Needed: a carrier for two small bearings at the bend joint of a robot's wrist. It also clamps the joint's fixed pivot to the forearm. Stations in mm outward from the forearm's middle.
- Forearm wall: 62 to 73, bore 36, six clearance holes on a 48 circle.
- Pivot inside it: bore 36 with its floor at 56, and six M4 threads on that circle.
- A 6 mm pin at radius 24, midway between two screws, is pressed in from outside after this piece is fixed.
- Bearings 15 × 28 × 7 at 56 to 63 and 71 to 78, the inner one against the pivot's floor; a 0.5 shim lies outside the outer one.
- A pulley 49 across turns from 83.5 outward; its 19 mm hub reaches in to 78.
- Outer bearing load 200 N.
- 1,500 a year.

Both bearings must share one line with the forearm's bore, so a single turned sleeve holds them. Spigot and bearing bore are cut in one chucking from C45 bar.

The spigot is 35.96 mm across and slides through the wall into the pivot. It stops at station 56.3, 0.3 mm short of the floor. If it touched, the screws would press on the floor and the wall would stay loose.

The flange is 58 mm across and 5 mm thick. M4 heads on it reach station 82, which leaves 1.5 mm to the pulley. Six clearance holes take the screws, and a 6.6 mm hole between two of them lets the pin through.

The 28 mm bore runs out to 78.5, where a lip holds the shim and the outer bearing. The lip's 24 mm opening clears the pulley's hub by 2.5 mm all round.

The model, in OpenSCAD:

```openscad
// B input housing.

$fn = 96;
eps = 0.01;

LEAD = 0.5;  // lead-in chamfer of seats, spigots and shaft ends
SLIP = 0.04;  // taken off a spigot or a shaft that slides into its bore
CLAMP_GAP = 0.3;  // between the spigot's end and the pivot's floor
FORK_HUB = 73;

B_BEARING_D = 28;
B_NEAR_AT = 56;
B_FAR_END = 71 + 7;

B_HOUSING_D = 36;
B_HOUSING_FLANGE_D = 58;
B_HOUSING_FLANGE_WIDTH = 5;
B_HOUSING_FLANGE_END = FORK_HUB + B_HOUSING_FLANGE_WIDTH;
B_HOUSING_LIP_D = 24;

B_HOUSING_BOLTS = 6;
B_HOUSING_BOLT_CIRCLE = 48;
B_HOUSING_BOLT_CLEARANCE = 4.5;  // M4
B_PIVOT_DOWEL = [0, 24];  // pins the pivot to the prong
B_PIVOT_DOWEL_CLEARANCE = 6.6;
B_INPUT_SHIM = 0.5;  // DIN 988, chosen to suit the prong's wall

B_SPIGOT_END = B_NEAR_AT + CLAMP_GAP;  // the spigot stops short in the pivot, so that the screws clamp the prong
B_SPIGOT_D = B_HOUSING_D - SLIP;
B_HOUSING_LIP = B_FAR_END + B_INPUT_SHIM;
B_HOUSING_END = B_FAR_END + 3;

module housing() {
    rotate_extrude()
        polygon([
            [B_BEARING_D / 2, B_SPIGOT_END + LEAD],
            [B_BEARING_D / 2 + LEAD, B_SPIGOT_END],
            [B_SPIGOT_D / 2 - LEAD, B_SPIGOT_END],
            [B_SPIGOT_D / 2, B_SPIGOT_END + LEAD],
            [B_SPIGOT_D / 2, FORK_HUB],
            [B_HOUSING_FLANGE_D / 2, FORK_HUB],
            [B_HOUSING_FLANGE_D / 2, B_HOUSING_FLANGE_END - LEAD],
            [B_HOUSING_FLANGE_D / 2 - LEAD, B_HOUSING_FLANGE_END],
            [B_HOUSING_D / 2, B_HOUSING_FLANGE_END],
            [B_HOUSING_D / 2, B_HOUSING_END - LEAD],
            [B_HOUSING_D / 2 - LEAD, B_HOUSING_END],
            [B_HOUSING_LIP_D / 2, B_HOUSING_END],
            [B_HOUSING_LIP_D / 2, B_HOUSING_LIP],
            [B_BEARING_D / 2, B_HOUSING_LIP]
        ]);
}

module flange_hole(d) {
    translate([0, 0, FORK_HUB - eps])
        cylinder(d = d, h = B_HOUSING_FLANGE_WIDTH + 2 * eps);
}

difference() {
    housing();

    // screw holes
    for (k = [0 : B_HOUSING_BOLTS - 1])
        rotate([0, 0, 360 * k / B_HOUSING_BOLTS])
            translate([B_HOUSING_BOLT_CIRCLE / 2, 0, 0])
                flange_hole(B_HOUSING_BOLT_CLEARANCE);

    // way for the dowel
    translate(B_PIVOT_DOWEL)
        flange_hole(B_PIVOT_DOWEL_CLEARANCE);
}
```
